- Cools one row of six power transistors on a drone's speed controller.
- Each transistor is 6.7 x 5.2 x 1 mm. They stand at 8 mm pitch, so the row is 45.2 mm long, in the direction of flight.
- An insulating soft pad, self-adhesive on both faces, covers them, its top 1.5 mm above the board.
- Sideways from the row's centreline, rubber grommets begin 4.7 mm inboard and motor leads 5.3 mm outboard.
- A second board hangs 9 mm above the first and overlaps the inner edge of the row. The boards can move on their grommets.
- Heat: about 2 W a row in a loaded flight, in an airstream worth roughly 45 W/m²K.
- 6,000 a year.

A flat strip over the row would offer the air only 7.6 x 46 = 350 mm². At 2 W it would run more than 100 K above the air, so fins are needed.

They lie along the flight, which makes the section constant: a finned 6063 extrusion, sawn to 46 mm, deburred and anodised. The length just covers the six transistors.

The width of 7.6 mm leaves about 1 mm to the grommets and 1.5 mm to the leads. Three fins, 0.9 mm thick, stand on a 1 mm base with 2.45 mm between them for the air. At 5.5 mm overall height the top is 7 mm above the board, which leaves 2 mm of movement below the upper one.

With its corners rounded to 0.4 mm, the section's outline above the pad is 34.9 mm long, so the surface is about 1,600 mm². At 45 W/m²K, 2 W warms it by 2 / (45 x 0.0016) = 28 K.

CAD program (CadQuery, mm):

```python
"""Heat sink. Lies along a row of transistors, its fins in the line of flight, y. z = 0 is its underside, on the pad 1.5 mm above the board."""

import cadquery as cq

SINK_W = 7.6
SINK_L = 46
SINK_H = 5.5
SINK_BASE = 1
FIN_T = 0.9
FINS = 3


def sink_section():
    """The corners (x, z) of the heat sink's profile."""
    pitch, corners = (SINK_W - FIN_T) / (FINS - 1), []
    for k in range(FINS):
        x = SINK_W / 2 - k * pitch
        corners += [(x, SINK_BASE * (k > 0)), (x, SINK_H), (x - FIN_T, SINK_H), (x - FIN_T, SINK_BASE * (k < FINS - 1))]
    return corners


sink = (
    cq.Workplane("XZ")
    .polyline(sink_section())
    .close()
    .extrude(SINK_L / 2, both=True)
    .edges("|Y and (not <Z)")
    .fillet(0.4)
)

result = sink
```
